- Fixed axle of a hub motor in a robot's drive wheel; the wheel turns round it.
- Positions run along the axle from the tyre's inner face, outward positive, in mm.
- Bearings 15 x 35 x 11 at 4 to 15 and 30 to 41; their inner rings must slide on. The hub's end wall starts at 41.6.
- Stator: 18 mm bore with a flat 7.5 mm from the centre, at 19 to 28.8, pressed on from outside. A notch for the cores, 7 mm wide, runs through its hub from 19 to 23.5, a quarter turn anticlockwise from the flat as seen from outside.
- A spacer sleeve of 15.1 mm bore lies from −6 to 4.
- Carrier: eye with flats 12.1 mm apart, from −25.8 to −6, then a 2.5 mm washer and an M12 x 1.25 nut 14.4 mm high.
- A 6 mm motor cable comes from the inboard end, and its cores must reach the stator's inner side near 20.
- Load: 300 N at 22, with the suspension compressed; torque 12 N m.
- Indoors; 1,000 a year.

The cable has to pass the inner bearing, and the only way is through the axle. A 7.5 mm bore runs from the threaded end to 24 mm, and a 7 x 10 mm slot lets the cores out through the stator's notch.

That makes the thread hollow. At the 10.2 mm relief only 37.5 mm² of steel is left, so I limit the nut to 20 N m. This gives about 20 / (0.2 × 0.012) = 8.3 kN and 222 MPa, which is why I choose 42CrMo4. Bending where the axle leaves the carrier is small: 300 N × 28 mm over about 300 mm³ is 28 MPa.

A 21 mm collar from 15 to 19 mm stops the inner bearing on one side and the stator on the other. The nut clamps carrier, sleeve and bearing ring against it.

The axle is turned in two chuckings, and flats and slot are milled. The seats are ground in line: 14.988 mm for sliding bearings, 18.03 mm for the pressed stator.

The model, in build123d:

```python
"""Axle."""

import math
from build123d import *

BEARING = (15, 35, 11)  # 6202, with C3 clearance for its tight seat
BEARING_Z = (4, 30)
SHAFT_PLAY = 0.012  # g6: the inner rings stand still and slide on
STATOR_PRESS = 0.03
FLOAT = 0.2  # so that the cover's screws don't preload the bearings
COLLAR = (21, 19)  # diameter, to
STATOR_SEAT = (18, 7.5)  # diameter, height of its flat
AXLE_END = -44
AXLE_THREAD = (12, 1.25, -25)  # diameter, pitch, to
AXLE_FLATS = 12
AXLE_BORE = (7.5, 24)  # for the motor's cable: diameter, to
AXLE_SLOT = (7, 10, 20.5)  # where its cores come out: width, length, middle


def tan(degrees):
    return math.tan(math.radians(degrees))


def across(y):
    """The plane at that y whose sketch coordinates are (x, z)."""
    return Plane.XZ.offset(-y)


SIDES = (-1, 1)
UP = (Align.CENTER, Align.CENTER, Align.MIN)
DOWN = (Align.CENTER, Align.CENTER, Align.MAX)


def ring(outer, inner, z0, z1):
    with BuildPart() as part:
        with BuildSketch(Plane.XY.offset(z0)):
            Circle(outer / 2)
            Circle(inner / 2, mode=Mode.SUBTRACT)
        extrude(amount=z1 - z0)
    return part.part


def spun(profile):
    """A solid of revolution about z through points (diameter, z)."""
    with BuildPart() as part:
        with BuildSketch(Plane.XZ):
            Polygon(*[(d / 2, z) for d, z in profile], align=None)
        revolve(axis=Axis.Z)
    return part.part


SHAFT_D = BEARING[0] - SHAFT_PLAY
STATOR_D = STATOR_SEAT[0] + STATOR_PRESS
SHOULDER_Z = BEARING_Z[1] - FLOAT
COLLAR_Z = BEARING_Z[0] + BEARING[2]
AXLE_TIP = BEARING_Z[1] + BEARING[2]
AXLE_INNER = [(AXLE_THREAD[0] - 2, AXLE_END), (AXLE_THREAD[0], AXLE_END + 1), (AXLE_THREAD[0], AXLE_THREAD[2]), (SHAFT_D - 2, AXLE_THREAD[2]),
              (SHAFT_D, AXLE_THREAD[2] + 1), (SHAFT_D, COLLAR_Z), (COLLAR[0], COLLAR_Z)]
AXLE_OUTER = [(COLLAR[0], COLLAR[1]), (STATOR_D, COLLAR[1]), (STATOR_D, SHOULDER_Z - 0.5), (STATOR_SEAT[0] - 1, SHOULDER_Z),
              (SHAFT_D, SHOULDER_Z), (SHAFT_D, AXLE_TIP - 0.8), (SHAFT_D - 1.6, AXLE_TIP)]
AXLE_RELIEF = (10.2, 2.5)
FLATS_END = -5

with BuildPart() as axle:
    add(spun([(0, AXLE_END), *AXLE_INNER, *AXLE_OUTER, (0, AXLE_TIP)]))
    add(ring(20, AXLE_RELIEF[0], AXLE_THREAD[2] - AXLE_RELIEF[1], AXLE_THREAD[2]), mode=Mode.SUBTRACT)
    add(spun([(0, AXLE_END), (AXLE_BORE[0], AXLE_END), (AXLE_BORE[0], AXLE_BORE[1]), (0, AXLE_BORE[1] + AXLE_BORE[0] / 2 / tan(59))]), mode=Mode.SUBTRACT)
    for side in SIDES:
        with Locations((side * (AXLE_FLATS / 2 + 2), 0, FLATS_END)):
            Box(4, 20, FLATS_END - AXLE_THREAD[2], align=DOWN, mode=Mode.SUBTRACT)
    with Locations((STATOR_SEAT[1] + 3, 0, COLLAR[1])):
        Box(6, 20, BEARING_Z[1] - COLLAR[1], align=UP, mode=Mode.SUBTRACT)
    with BuildSketch(across(0)):
        with Locations((0, AXLE_SLOT[2])):
            SlotOverall(AXLE_SLOT[1], AXLE_SLOT[0], rotation=90)
    extrude(amount=-15, mode=Mode.SUBTRACT)

result = axle.part
```
